A robot's forearm is a round block glued up from 3 mm layers. It tapers from 45.5 mm across at 48 mm below the elbow axis to 35.5 mm at 188 mm, the wrist. Design the layer that lies 3 to 6 mm off the block's middle plane. One shape serves front and rear of both arms: 80 a year.

All positions are from the elbow axis, on the centre line unless given:

- M6 bolt through the layers at 72 mm
- the forearm link, 33 mm wide and 6 mm thick, which lies in the middle of the block down to 86 mm and is glued to this layer's inner face
- 3 mm dowels at 142 mm, and at 174 and 183 mm, each 11 mm to both sides
- the hand's tang, 12 mm thick, entering 39.5 mm from the wrist with 0.6 mm of play
- an M3 bolt across the block at 168 mm, in the middle plane, with 9 mm washers bearing on its sides 35.5 mm apart

The shoulder servo has almost no torque to spare, so weight matters.

I laser-cut this layer from 3 mm plywood, so its thickness builds the block directly.

The outline starts on the cone at the layer's inner face, 45.1 mm wide at the top, and narrows in straight lines to 35.5 mm at 163 mm. From there to the wrist the sides run parallel, because the washers need a flat seat.

The tang's slot is 12.6 mm wide and 40 mm long. It leaves about 3 mm of wood between the slot and the wrist dowels. Dowel holes are 3.1 mm, so the dowels align the layers without force. The M6 bolt gets 6.4 mm.

Between bolt and socket the wood does little. A window 45 mm long and about 30 mm wide takes it out, with 4 mm corner radii. The side walls are about 4 mm at their thinnest, which still leaves a glue face all round.

The model, in CadQuery:

```python
"""Slice 1: x runs from the elbow axis toward the wrist; z = 0 is the layer's inner face, 3 mm off the block's middle plane."""

import math
import cadquery as cq

PLY = 3  # set to the measured sheet before cutting: the outline and the window follow it
SEATED = 0.1
M6_CLEAR = 6.4
LINK_BOLT = 72
BLOCK_TOP = 48
BLOCK_L = 140
BLOCK_D0 = 45.5
BLOCK_D1 = 35.5
WRIST = BLOCK_TOP + BLOCK_L
HOLLOW_FROM, HOLLOW_TO, HOLLOW_WALL, HOLLOW_LAP = 91, 136, 4.5, 3
TANG_L, HAND_BOLT = 40, 20  # the hand's tang and its socket
TANG_PLAY = 0.6  # across the blade; the bolt takes it up, and clamps the tang to the socket's outer wall
PEG_D, PEG_AT = 3, 142  # dowels that register the slices while the glue sets
WRIST_PEGS = [(174, 11), (183, 11)]
HAND_SKIN = 2
HAND_FRAME = 4
HAND_T = HAND_SKIN + HAND_FRAME

WRIST_PEG_PLACES = [(x, s * y) for x, y in WRIST_PEGS for s in (-1, 1)]


def slice_half(k, x):
    """Half the width of the forearm's cone in slice k, at x below the elbow."""
    r = (BLOCK_D0 + (BLOCK_D1 - BLOCK_D0) * (x - BLOCK_TOP) / BLOCK_L) / 2
    return math.sqrt(max(r * r - (k * PLY) ** 2, 0))


socket_half = HAND_T + TANG_PLAY / 2
seat = [(WRIST - HAND_BOLT - 5, BLOCK_D1 / 2), (WRIST, BLOCK_D1 / 2)]  # a flat for the hand's bolt
socket = [(WRIST, socket_half), (WRIST - TANG_L, socket_half)]
edge = [(BLOCK_TOP, slice_half(1, BLOCK_TOP)), *seat, *socket]

half = min(slice_half(1, HOLLOW_TO) - HOLLOW_WALL, slice_half(2, HOLLOW_TO) - HOLLOW_LAP)
window = (
    cq.Workplane("XY")
    .center((HOLLOW_FROM + HOLLOW_TO) / 2, 0)
    .rect(HOLLOW_TO - HOLLOW_FROM, 2 * half)
    .extrude(PLY)
    .edges("|Z")
    .fillet(4)
)

result = (
    cq.Workplane("XY")
    .polyline(edge + [(x, -y) for x, y in reversed(edge)])
    .close()
    .extrude(PLY)
    .cut(window)
    .faces(">Z")
    .workplane(origin=(0, 0, 0))
    .pushPoints([*WRIST_PEG_PLACES, (PEG_AT, 0)])
    .hole(PEG_D + SEATED)
    .faces(">Z")
    .workplane(origin=(0, 0, 0))
    .pushPoints([(LINK_BOLT, 0)])
    .hole(M6_CLEAR)
)
```
